This part backs the charging contacts in the rear cover of an indoor robot. One is needed per robot, 150 a year.

Datum: the robot's upright axis and the floor. The cover is painted ABS about 4 mm thick, curved and sloping. Its inner face is about 298 mm behind the axis on the centreline, 100 mm up, and falls away to both sides and upward. At that height it has two 18.8 mm holes, 30 mm each side of centre, and an 8 mm hole midway.

Each brass contact has a head 18 mm across and 12 mm deep on an M5 stem. Both faces must stand in one upright plane, 303 mm behind the axis. An infrared receiver with a 7.7 mm snout and a 14 mm body looks out midway.

Reversing into the dock, the drives can push at their peak with 2 × 5.1 N m / 0.075 m = 136 N, shared by both contacts. Keep between 80 and 125 mm above the floor.

The cover is curved, but the contacts need flat, parallel seats. One block solves both: its outer face follows the cover's inside with a 0.15 mm glue line, and its back is a flat upright plane 286 mm behind the axis.

I sinter it in PA12. The curved face then costs no tool, and the plastic insulates the contacts from each other. It stays unpainted, since the cover hides it.

Two 18.6 mm recesses take the contact heads. Their floors are 5 mm thick and lie at 291 mm, so the 12 mm heads end at 303 mm. Each head passes its 68 N to an annulus of about 230 mm², only 0.3 MPa. The stems pass through 5.5 mm holes to washers and nuts on the flat back.

An 8 mm hole guides the receiver, whose body rests on the same back. The pad is 88 × 28 mm, which leaves a glued rim of nearly 5 mm round each recess.

The part in FreeCAD (millimetres):

```python
"""Dock block. Backs the charging contacts and the infrared receiver"""

import math
import FreeCAD as App
import Part
from FreeCAD import Vector


def sin(degrees):
    return math.sin(math.radians(degrees))


def cos(degrees):
    return math.cos(math.radians(degrees))


SIDES = (1, -1)
CLEAR = {3: 3.4, 4: 4.5, 5: 5.5, 6: 6.6, 8: 9}  # ISO 273 clearance holes
BOND = 0.15
BASE_WALL = 4
RIM_Z = 54
BASE_TOP = 398
BASE_PLAN = (238, 250, 283, 313, 326, 318, 281, 240, 229, 247, 280, 303, 310)  # radius of the rim at every 15 degrees
BASE_NECK = (126, -100, 128)  # half width, front, back
BASE_FLARE = ((26, 1.012), (54, 1), (88, 0.975), (120, 0.925), (150, 0.835), (180, 0.69), (210, 0.525), (250, 0.335), (300, 0.17), (350, 0.062), (398, 0))  # height, share of the rim's spread
DOCK_Z, DOCK_PITCH, DOCK_D, DOCK_Y, DOCK_EYE_D = 100, 60, 18, 286, 8


def curvatures(rows):
    """Second derivatives of the natural cubic spline through rows, whose first column is the station."""
    out = [0.0] * len(rows)
    for _ in range(30):
        for k in range(1, len(rows) - 1):
            (x0, p), (x1, m), (x2, q) = rows[k - 1:k + 2]
            a, b = x1 - x0, x2 - x1
            out[k] = (6 * ((q - m) / b - (m - p) / a) - a * out[k - 1] - b * out[k + 1]) / (2 * (a + b))
    return out


def between(rows, curves, station):
    """The value at any station."""
    k = min(max(sum(row[0] <= station for row in rows) - 1, 0), len(rows) - 2)
    (start, p), (end, q) = rows[k:k + 2]
    step = end - start
    b = (station - start) / step
    a = 1 - b
    return a * p + b * q + ((a ** 3 - a) * curves[k] + (b ** 3 - b) * curves[k + 1]) * step ** 2 / 6


# The rim's radius over three turns, so that the spline closes smoothly
PLAN = [(15 * k - 360, r) for k, r in enumerate((BASE_PLAN + BASE_PLAN[-2:0:-1]) * 3)]
PLAN_CURVES = curvatures(PLAN)
FLARE_CURVES = curvatures(BASE_FLARE)


def oval(angle, z, half, front, back):
    return Vector(half * sin(angle), (front + back) / 2 - (back - front) / 2 * cos(angle), z)


def base_shape(angle, z):
    radius = between(PLAN, PLAN_CURVES, angle % 360)
    share = between(BASE_FLARE, FLARE_CURVES, z)
    neck = oval(angle, z, *BASE_NECK)
    return neck + (Vector(radius * sin(angle), -radius * cos(angle), z) - neck) * share


def outward(angle, z):
    along = base_shape(angle + 0.05, z) - base_shape(angle - 0.05, z)
    up = base_shape(angle, z + 0.005) - base_shape(angle, z - 0.005)
    normal = along.cross(up)
    normal.normalize()
    if normal.dot(base_shape(angle, z) - base_shape(angle + 180, z)) > 0:
        return normal
    return normal * -1


def beneath(angle, z, depth):
    return base_shape(angle, z) - outward(angle, z) * depth


def solve(error, guess):
    """Where error comes to nothing, near guess."""
    for _ in range(12):
        miss = error(guess)
        if abs(miss) < 1e-9:
            break
        guess -= miss * 0.001 / (error(guess + 0.001) - miss)
    return guess


def spline(points, first, last):
    """The cubic spline through points, one unit of parameter apart, with the first and last derivatives given."""
    n = len(points) - 1
    bends = [Vector() for _ in points]  # second derivatives
    for _ in range(30):
        bends[0] = ((points[1] - points[0] - first) * 6 - bends[1]) * 0.5
        for k in range(1, n):
            bends[k] = ((points[k + 1] - points[k] * 2 + points[k - 1]) * 6 - bends[k - 1] - bends[k + 1]) * 0.25
        bends[n] = ((last - points[n] + points[n - 1]) * 6 - bends[n - 1]) * 0.5
    poles = [points[0], points[0] + first * (1 / 3)]
    poles += [points[k] - bends[k] * (1 / 6) for k in range(1, n)]
    poles += [points[n] - last * (1 / 3), points[n]]
    curve = Part.BSplineCurve()
    curve.buildFromPolesMultsKnots(poles, [4] + [1] * (n - 1) + [4], [float(k) for k in range(n + 1)], False, 3)
    return curve


def base_skin(depth, low=RIM_Z - 12, rings=14, step=10):
    """The solid lofted at a depth under the base's shape, with flat ends."""
    def station(angle, height):
        return solve(lambda z: beneath(angle, z, depth).z - height, height)

    angles = list(range(0, 360, step)) + [0.5, 179.5, 180.5, 359.5]
    ends = {angle: (station(angle, low), station(angle, BASE_TOP - depth)) for angle in angles}

    def ring(share):
        def point(angle):
            start, end = ends[angle % 360]
            return beneath(angle % 360, start * (1 - share) + end * share, depth)

        def heading(angle):
            return (point(angle + 0.5) - point(angle - 0.5)) * step

        edges = []
        for first in (0, 180):
            points = [point(angle) for angle in range(first, first + 181, step)]
            edges.append(spline(points, heading(first), heading(first + 180)).toShape())
        return Part.Wire(edges)

    return Part.makeLoft([ring(k / rings) for k in range(rings + 1)], True, False, False, 8)


def hole(x, diameter, y, length):
    """A hole along Y at the dock's height, from y on."""
    return Part.makeCylinder(diameter / 2, length, Vector(x, y, DOCK_Z), Vector(0, 1, 0))


width, height, length = DOCK_PITCH + 28, 28, 40
bar = Part.makeBox(width, length, height, Vector(-width / 2, DOCK_Y, DOCK_Z - height / 2))
bar = bar.makeFillet(6, [e for e in bar.Edges if abs(e.Length - length) < 1e-6])
pad = bar.common(base_skin(BASE_WALL + BOND))

contacts = [side * DOCK_PITCH / 2 for side in SIDES]
cutters = [hole(x, DOCK_D + 0.6, DOCK_Y + 5, 30) for x in contacts]
cutters += [hole(x, CLEAR[5], DOCK_Y - 30, 60) for x in contacts]
cutters.append(hole(0, DOCK_EYE_D, DOCK_Y - 30, 60))
for cutter in cutters:
    pad = pad.cut(cutter)

result = pad
Part.show(result)
```
